Servomotors travel singly by parcel, and the threaded power connector on top is the first thing to be knocked or to collect dirt. A cover must stay on until the installer removes it.

- The connector's barrel is 23 mm across with an M23 x 1 thread, and stands 21.5 mm out of its shoulder.
- At the root is a collar of 24 mm, 1.8 high. Between collar and thread runs a groove of 22.2 mm diameter, from 2.4 to 3.8 mm above the shoulder.
- Contacts lie inside the open mouth.
- On and off by hand, without tools and without turning along the thread.
- It may be 32 mm across and add 4 mm to the connector's length.
- Indoor storage and transport; it need not seal against water.
- 20,000 a year, at a few cents each.

A few cents and a snap fit point to one moulding in polypropylene, which bends far without cracking.

The cap is a cup, 23 mm long. Its 2 mm end lies on the barrel's mouth, and its skirt reaches over thread and collar to 0.5 mm short of the shoulder. So the whole thread is covered, and a knock on the end goes into the barrel, not the contacts.

Two inward lugs, each 30° long, snap into the groove behind the thread. They reach 0.33 mm inside the thread's radius. A full ring would have to stretch all round; with two lugs the skirt only goes slightly oval, which a hand can manage and the mould can strip.

The skirt is 26.8 mm outside, with walls of 1.4 to 1.8 mm along the thread and 1 mm over the collar. Thirty small ribs at the closed end, 28 mm across, give the fingers a grip for pulling.

CAD program (build123d, mm):

```python
"""Protective cap. Its closed end lies on z = 0. Two lugs snap into the groove behind the barrel's thread, while the skirt gives to an oval."""

from build123d import *

POWER = dict(seam=10.5, neck=23.5, way=15, height=28.2, body=26.4, front=23, tail=15.8, barrel=23, mouth=44.5, collar=24, bore=20.5, floor=30)
CAP_D, CAP_L, CAP_END_T, CAP_RIB_D, CAP_RIB_L, CAP_RIBS, CAP_BEAD, CAP_LUG = 26.8, 23, 2, 28, 5, 30, 0.33, 30


def level(z, way=1):
    """A plane across the piece, facing up z or down it; y stays y."""
    return Plane((0, 0, z), x_dir=(way, 0, 0), z_dir=(0, 0, way))


def turned(points, radius=0, corners=()):
    """A solid of revolution through (r, z), with the listed corners rounded."""
    with BuildPart(mode=Mode.PRIVATE) as body:
        with BuildSketch(Plane.XZ) as section:
            with BuildLine():
                Polyline(*points, close=True)
            make_face()
            if corners:
                fillet([section.vertices().sort_by_distance((*points[k], 0))[0] for k in corners], radius)
        revolve(axis=Axis.Z)
    return body.part


r, barrel, collar = CAP_D / 2, POWER["barrel"] / 2, POWER["collar"] / 2
with BuildPart() as cap:
    add(turned([(0, 0), (r - 0.1, 0), (r, CAP_RIB_L), (r - 0.25, CAP_L), (collar + 0.15, CAP_L), (collar + 0.1, CAP_L - 1.4), (barrel + 0.3, CAP_L - 4),
                (barrel + 0.12, CAP_END_T), (0, CAP_END_T)], 0.3, (7,)))
    for a in (0, 180):
        with BuildSketch(Plane.XZ.rotated((0, 0, a - CAP_LUG / 2))):
            Polygon((barrel + 0.5, CAP_L - 4.25), (barrel + 0.8, CAP_L - 2), (barrel + 0.6, CAP_L - 1.6), (barrel - CAP_BEAD, CAP_L - 2.8), (barrel - CAP_BEAD, CAP_L - 3.25), align=None)
        revolve(axis=Axis.Z, revolution_arc=CAP_LUG)
    with BuildSketch(level(CAP_RIB_L, -1)):
        with PolarLocations(CAP_RIB_D / 2 - 1, CAP_RIBS):
            Rectangle(2, 2)
    extrude(amount=CAP_RIB_L, taper=2)
    with BuildSketch():  # two arcs in its face
        Circle(10)
        Circle(6, mode=Mode.SUBTRACT)
        Rectangle(CAP_D, 2.5, mode=Mode.SUBTRACT)
    extrude(amount=0.3, taper=10, mode=Mode.SUBTRACT)

result = cap.part
```
